- Closes the top, left side and rear of a fan-cooled power supply that slides into a steel bay. Yearly need: 50,000.
- Datum: outer front lower left corner; x across, y inward, z up. Closed case: 86.4 x 190.5 x 38.5 mm, smooth outside.
- Base: floor, front panel and right wall, 1.0 mm steel. The wall's top edge is at z 32.7 behind y 28.3, notched to z 27.6 from y 82.7 to 89.3. Behind y 178.2 the wall stands only to z 10.2; above that a tab, z 11.3 to 28, steps 1 mm inward by y 181.2 and holds the right-hand thread.
- M3 threads in the base: top at x 49.3, y 4.9; left at (y, z) 26, 20 and 184, 5.5; right at 184.9, 16.7. A screw also enters through the wall at 23, 32.7.
- Fan: 38 mm square with corners rounded to 3.5 mm, centre x 23, top z 39.2, y 1 to 21. The bay leaves 3 mm above the case up to y 30.
- Bay pins from above: x 14.7 and 51.6, y 182.9; shank 3, head 8.
- Sprung earth contacts, 4.4 wide, pass the top at x 8.8 and 71.2, y 58.
- Air, 3 l/s, enters at the rear above the board, z 9.6.

The fan's top is 0.7 mm above the case's own top face, so a flat lid can't close. I raise a pad 2 mm over it, with 45 degree flanks, ending 24.2 mm behind the front, where the bay still has headroom.

The rest is folded from 1.0 mm pre-galvanised steel in a progressive die. A second tool raises the pad and pierces with cams, and a jig cuts the countersinks that keep the screws flush.

The rear grille has 5 mm square holes at 6.3 mm pitch. With the wider openings that let in the pins' heads, about 1,170 mm² is open, so 3 l/s enters at some 2.6 m/s. Keyholes in the top run on from those openings and take the shanks.

On the right, a short lip meets the base's wall with a 0.3 mm seam. A key drops into the wall's notch, and a joggled tab next to it goes behind the wall, so that the long edge can't spring outward at mid-length.

CAD program (FreeCAD, mm):

```python
"""Cover."""

import FreeCAD as App
import Part
from FreeCAD import Vector
from math import cos, radians, tan

WIDTH, LENGTH, HEIGHT = 86.4, 190.5, 38.5
SHEET, BEND, RELIEF, SEAM = 1.0, 0.8, 1.1, 0.3
CORNER = SHEET + BEND
NICK = CORNER + SHEET / 2  # relief where two bends meet
WALL, ROOF = WIDTH - SHEET, HEIGHT - SHEET  # inner faces
KEY_Y, KEY_Z = (83.8, 89), 27.9
TUCK_Y, TUCK_Z = (75.2, KEY_Y[0] - RELIEF), (28.5, 35.3)  # the lip's tab that lies behind the wall
JOGGLE_Y, JOGGLE_ANGLE = 178.7, 30
FLAP_Y, FLAP_Z = 181.4, (11.3, 28)
SIDE_TAB_Y = (18.5, 27.5)
TAB_LENGTH = 9
TAB_RELIEF = 1.4
LIP_Z, LIP_START = 33, SIDE_TAB_Y[1] + TAB_RELIEF
PAD_WIDTH, PAD_LENGTH, PAD_RISE, PAD_CORNER = 36.2, 22.2, 2, 0.6
KEYHOLE_X, KEYHOLE_Y = (14.7, 51.6), 182.9  # take the bay's headed pins
VENT, VENT_PITCH, VENT_X, VENT_COLUMNS = 5, 6.3, 6.8, 12
VENT_ROWS = 4
TOOL_HOLE, TOOL_HOLE_D = (185.7, 31.7), 2.4
FINGER_X, FINGER_Y, FINGER_WINDOW = (8.8, 71.2), 58, (5, 11)
SINK_D = 5.5
SINK_HOLE = 4.2
TOP_SCREW, SIDE_SCREW, REAR_SCREW = (49.3, 4.9), (23, 32.7), (184.9, 16.7)
LEFT_SCREWS = [(26, 20), (184, 5.5)]
FAN_X = 23
CLINCH_HOLE = 4.2
PX = Vector(1, 0, 0)
NX = Vector(-1, 0, 0)
PZ = Vector(0, 0, 1)
COVER_SINKS = [(Vector(*TOP_SCREW, HEIGHT), PZ), (Vector(WIDTH, *REAR_SCREW), PX), *[(Vector(0, y, z), NX) for y, z in LEFT_SCREWS]]


def span(middle, size):
    return middle - size / 2, middle + size / 2


def block(x, y, z):
    """A box between limits."""
    return Part.makeBox(x[1] - x[0], y[1] - y[0], z[1] - z[0], Vector(x[0], y[0], z[0]))


def drill(at, way, diameter):
    """A hole through the sheet, from the face that looks the given way."""
    return Part.makeCylinder(diameter / 2, SHEET, at, way * -1)


def fold(axis, limits, path, t=SHEET, r=BEND):
    """Sheet whose middle follows the path, bent about the axis."""

    def left(way):
        return PZ.cross(way) * (t / 2)

    def place(p):
        if axis == "x":
            return Vector(limits[0], p.x, p.y)
        if axis == "y":
            return Vector(p.x, limits[0], p.y)
        return Vector(p.x, p.y, limits[0])

    points = [Vector(x, y, 0) for x, y in path]
    last = points[0] - left((points[1] - points[0]).normalize())
    edges = []
    # up one side of the sheet and back down the other
    for run in (points, points[::-1]):
        ways = [(b - a).normalize() for a, b in zip(run, run[1:])]
        p = run[0] + left(ways[0])
        edges.append(Part.LineSegment(place(last), place(p)).toShape())
        last = p
        for corner, u, v in zip(run[1:], ways, ways[1:]):
            half = u.getAngle(v) / 2
            setback = (r + t / 2) * tan(half)
            p, q = corner - u * setback + left(u), corner + v * setback + left(v)
            inward = (v - u).normalize()
            centre = corner + inward * ((r + t / 2) / cos(half))
            middle = centre - inward * (p - centre).Length
            edges.append(Part.LineSegment(place(last), place(p)).toShape())
            edges.append(Part.Arc(place(p), place(middle), place(q)).toShape())
            last = q
        p = run[-1] + left(ways[-1])
        edges.append(Part.LineSegment(place(last), place(p)).toShape())
        last = p
    direction = {"x": Vector(1, 0, 0), "y": Vector(0, 1, 0), "z": Vector(0, 0, 1)}[axis]
    return Part.Face(Part.Wire(edges)).extrude(direction * (limits[1] - limits[0]))


def fan_pad(z):
    """The raised pad over the fan, open to the front."""
    # the foot reaches below z, so that the slopes end exactly at z
    pad = block(
        span(FAN_X, PAD_WIDTH + 2 * PAD_RISE),
        span(0, 2 * (PAD_LENGTH + PAD_RISE)),
        (z - SHEET / 2, z + PAD_RISE),
    )
    pad = pad.makeFillet(PAD_RISE + PAD_CORNER, [e for e in pad.Edges if e.BoundBox.ZLength > PAD_RISE])
    return pad.makeChamfer(PAD_RISE, [e for e in pad.Edges if e.BoundBox.ZMin > z])


def rear_vents():
    """Openings of the rear grille; the top row runs through the bend."""
    columns, top = [VENT_X + n * VENT_PITCH for n in range(VENT_COLUMNS)], HEIGHT - VENT - 0.7
    middle = (top + HEIGHT) / 2
    rows = [(x, top + VENT / 2 - n * VENT_PITCH) for x in columns for n in range(1, VENT_ROWS)]
    top_row = [(x, middle) for x in columns if all(abs(x - k) > 9 for k in KEYHOLE_X)]
    heads = [(x, middle) for x in KEYHOLE_X]  # for the pins' heads

    def openings(centres, width, height):
        return [block(span(x, width), (LENGTH - CORNER, LENGTH), span(z, height)) for x, z in centres]

    return openings(rows, VENT, VENT) + openings(top_row, VENT, HEIGHT - top) + openings(heads, 9, HEIGHT - top)


def keyhole(x):
    half = [(3, LENGTH), (3, LENGTH - CORNER), (1.7, KEYHOLE_Y + 2.6), (1.7, KEYHOLE_Y + 1.6), (3.7, KEYHOLE_Y + 1.6), (4.7, KEYHOLE_Y + 0.7), (4.7, KEYHOLE_Y - 0.7), (3.7, KEYHOLE_Y - 1.6)]
    outline = [(x + u, y) for u, y in half[::-1]] + [(x - u, y) for u, y in half]
    points = [Vector(px, py, ROOF - 1) for px, py in outline]
    return Part.Face(Part.makePolygon(points + points[:1])).extrude(Vector(0, 0, SHEET + 1))


def make_cover():
    m, front, rear = SHEET / 2, SHEET + SEAM, LENGTH - NICK
    step = TUCK_Z[1] - m
    # left wall, top and right lip
    cover = (
        fold("y", (front, rear), [(m, SEAM), (m, ROOF + m), (WALL + m, ROOF + m), (WALL + m, LIP_Z)])
        .fuse(fan_pad(HEIGHT))
        .cut(fan_pad(ROOF))
        .cut(block((0, WIDTH), (-LENGTH, front), (0, 2 * HEIGHT)))
        .fuse(block((0, SHEET), (0, LENGTH), (SEAM, HEIGHT - NICK)))
        .fuse(block((WALL, WIDTH), (JOGGLE_Y, LENGTH), (FLAP_Z[1] + RELIEF, HEIGHT - NICK)))
    )
    # the key lies in the wall's notch; the tab beside it is joggled to back the wall and close the seam
    cover = (
        cover.fuse(block((WALL, WIDTH), KEY_Y, (KEY_Z, LIP_Z)))
        .cut(block((WALL, WIDTH), (TUCK_Y[0] - RELIEF, KEY_Y[0]), (LIP_Z, TUCK_Z[1])))
        .fuse(fold("y", TUCK_Y, [(WALL + m, TUCK_Z[1]), (WALL + m, step), (WALL - m, step - SHEET / tan(radians(JOGGLE_ANGLE))), (WALL - m, TUCK_Z[0])]))
    )
    # front right: a flat edge on the wall, then a tab inside it
    cover = (
        cover.cut(block((WALL - NICK, WIDTH), (0, LIP_START), (0, HEIGHT)))
        .fuse(block((WALL - NICK, WIDTH), (front, SIDE_TAB_Y[0] - TAB_RELIEF), (ROOF, HEIGHT)))
        .fuse(fold("y", SIDE_TAB_Y, [(WALL - 2 * CORNER, ROOF + m), (WALL - m, ROOF + m), (WALL - m, ROOF - TAB_LENGTH - m)]))
    )
    # rear grille and its flap
    cover = (
        cover.fuse(fold("x", (NICK, WIDTH - NICK), [(rear, ROOF + m), (LENGTH - m, ROOF + m), (LENGTH - m, FLAP_Z[0])]))
        .fuse(fold("z", FLAP_Z, [(WALL - CORNER, LENGTH - m), (WALL + m, LENGTH - m), (WALL + m, FLAP_Y)]))
        .removeSplitter()
    )
    cover = cover.cut(drill(Vector(WIDTH, *TOOL_HOLE), PX, TOOL_HOLE_D))
    cover = cover.cut(drill(Vector(WALL, *SIDE_SCREW), PX, CLINCH_HOLE))
    cover = cover.cut(rear_vents())
    for x in KEYHOLE_X:
        cover = cover.cut(keyhole(x))
    for x in FINGER_X:
        cover = cover.cut(block(span(x, FINGER_WINDOW[0]), span(FINGER_Y, FINGER_WINDOW[1]), (ROOF, HEIGHT)))
    for at, way in COVER_SINKS:
        cover = cover.cut(drill(at, way, SINK_HOLE))
        cover = cover.cut(Part.makeCone(SINK_D / 2, 0, SINK_D / 2, at, way * -1))
    return cover.removeSplitter()


result = make_cover()
Part.show(result)
```
